- Lower leg of a walking robot, from the knee servo to the foot; it also guards the knee from knocks.
- Datum: knee axis at mid-width; x outward, y across, z up, mm.
- Knee: discs 19 across, faces at y = ±26.5, four M2 threads on a 14 circle. The case between them sweeps a 14.1 radius at its nose; its thigh folds in to 40° from the line to the foot.
- Cross post, 53 long, M2 ends, at (16.5, -36.7) in x and z.
- Front channel: M2 threads at (44, ±23.0, -65.5) and (46.5, ±19.8, -87.3). Foot bracket: (41.5, ±15.9, -114) and (50.5, ±15.9, -114). Their sides lean in by 8.3° downward.
- Foot tip at (46, 0, -137).
- Loads: 1.96 N·m at the knee; 12 N up and 16 N sideways at the foot. 3,000 a year.

The knee wants a fork 53 mm wide, and the foot bracket is only about 32 mm wide. Two cheeks join them, each creased by 8.3° just below the post. A guard across the front of the knee connects the cheeks, so the whole is one laser-cut sheet of 1.9 mm 5052 with four bends.

The 16 N sideways at the foot, 137 mm below the knee, makes 2.2 N·m. Over the 53 mm fork that is about 41 N of push and pull in the cheeks, provided they are tied together. The guard, post, channel and bracket do that.

Each cheek narrows from about 31 mm at the crease to 18.5 mm at the foot, as the bending moment falls. The guard stands nearly 20 mm from the axis, clear of the servo's nose. It has three slots.

Relief holes of 2 mm end the guard's bends. The post's holes lie 4.8 mm from the creases, so they are drilled in line after bending.

The model, in build123d:

```python
"""Shin. Two cheeks, folded down from the slotted knee guard and creased so that they close toward the foot."""

import math
from build123d import *

THICK = 1.9
M2_CLEAR = 2.4
CORNER_R = 1.5
FORK = 26.5  # from the servo's middle to the face of each disc
DISC_CIRCLE = 14
FORK_HOLE = 8
GUARD_SLOPE, GUARD_AT, GUARD_L, GUARD_OUT = 55, 31, 31, 14.2
GUARD_SLOTS, GUARD_PITCH, GUARD_SLOT_W = (13, 29, 13), 8, 3
HEAD_BACK, HEAD_UNDER, HEAD_CHAMFER, RELIEF = 15.5, 11.5, 6.5, 2
CREASE, LEAN = 41.5, 8.3
CHEEK_WAIST, CHEEK_L, CHEEK_END_W = (22, 24), 79.5, 18.5
POST_AT = (39.5, -7.5)
FACE_HOLES = [(24, 44), (46, 46.5)]  # down the cheek from its crease, and outward
FOOT_X = 46
FOOT_HOLES = [(73, FOOT_X - 4.5), (73, FOOT_X + 4.5)]


def sin(angle):
    return math.sin(math.radians(angle))


def cos(angle):
    return math.cos(math.radians(angle))


def flange(sheet, at, heading, angle, t):
    """The plane of a flange that is bent off a sheet at a point; its x runs on from the end of the bend. A positive angle folds up."""
    centre = Pos(0, 0, 2 * t if angle > 0 else -t)
    return Plane(sheet.location * Pos(*at) * Rot(0, 0, heading) * centre * Rot(0, -angle, 0) * centre.inverse())


def bend(sheet, at, heading, angle, t, width):
    """Adds that bend to the part in hand, and gives the flange's plane."""
    edge = Plane(sheet.location * Pos(*at) * Rot(0, 0, heading))
    with BuildSketch(Plane(edge.origin, x_dir=edge.y_dir, z_dir=edge.x_dir)) as section:
        Rectangle(width, t, align=(Align.CENTER, Align.MIN))
    centre, way = (2 * t, -1) if angle > 0 else (-t, 1)
    revolve(section.sketch, Axis(edge.from_local_coords((0, 0, centre)), edge.y_dir * way), abs(angle))
    return flange(sheet, at, heading, angle, t)


DISC_HOLES = [(DISC_CIRCLE / 2 * cos(a), DISC_CIRCLE / 2 * sin(a)) for a in range(0, 360, 90)]
HEAD = Plane((0, -FORK, 0), x_dir=(cos(GUARD_SLOPE), 0, -sin(GUARD_SLOPE)), z_dir=(0, -1, 0))
GUARD = Plane(HEAD.from_local_coords((GUARD_AT, GUARD_OUT - THICK, -FORK)), x_dir=HEAD.x_dir, z_dir=HEAD.y_dir)
UPPER_CHEEK = Plane.XZ.offset(FORK)
LOWER_CHEEK = flange(UPPER_CHEEK, (0, -CREASE), -90, -LEAN, THICK)

under, over = [((CREASE + n * cos(GUARD_SLOPE)) / sin(GUARD_SLOPE), n) for n in (-HEAD_UNDER, GUARD_OUT)]
inner, outer = [HEAD.from_local_coords(p).X for p in (under, over)]
with BuildPart() as shin:
    with BuildSketch(GUARD):
        Rectangle(GUARD_L, FORK - THICK, align=(Align.CENTER, Align.MAX))
    extrude(amount=THICK)
    bend(GUARD, (0, THICK - FORK), -90, -90, THICK, GUARD_L)
    with BuildSketch(HEAD) as head:
        Polygon((-HEAD_BACK, -HEAD_UNDER), under, over, (-HEAD_BACK, GUARD_OUT), align=None)
        chamfer(head.vertices().group_by(Axis.X)[0], HEAD_CHAMFER)
        fillet(head.vertices().sort_by(Axis.X)[:4], 2 * CORNER_R)
        with Locations((GUARD_AT, GUARD_OUT - 2 * THICK)):
            Rectangle(GUARD_L + 2 * RELIEF, 2 * THICK, align=(Align.CENTER, Align.MIN), mode=Mode.SUBTRACT)
            with GridLocations(GUARD_L + RELIEF, 0, 2, 1):
                Circle(RELIEF / 2, mode=Mode.SUBTRACT)
        Circle(FORK_HOLE / 2, mode=Mode.SUBTRACT)
        with Locations(*DISC_HOLES, POST_AT):
            Circle(M2_CLEAR / 2, mode=Mode.SUBTRACT)
    extrude(amount=THICK)
    bend(UPPER_CHEEK, ((inner + outer) / 2, -CREASE), -90, -LEAN, THICK, outer - inner)
    with BuildSketch(LOWER_CHEEK) as cheek:
        Polygon((0, inner), CHEEK_WAIST, (CHEEK_L, FOOT_X - CHEEK_END_W / 2), (CHEEK_L, FOOT_X + CHEEK_END_W / 2), (0, outer), align=None)
        fillet(cheek.vertices().group_by(Axis.X)[-1], CORNER_R)
        with Locations(*FACE_HOLES, *FOOT_HOLES):
            Circle(M2_CLEAR / 2, mode=Mode.SUBTRACT)
    extrude(amount=THICK)
    mirror(about=Plane.XZ)
    with BuildSketch(GUARD):
        for k, length in enumerate(GUARD_SLOTS, -1):
            with Locations((k * GUARD_PITCH, 0)):
                SlotOverall(length, GUARD_SLOT_W, rotation=90)
    extrude(amount=THICK, mode=Mode.SUBTRACT)

result = shin.part
```
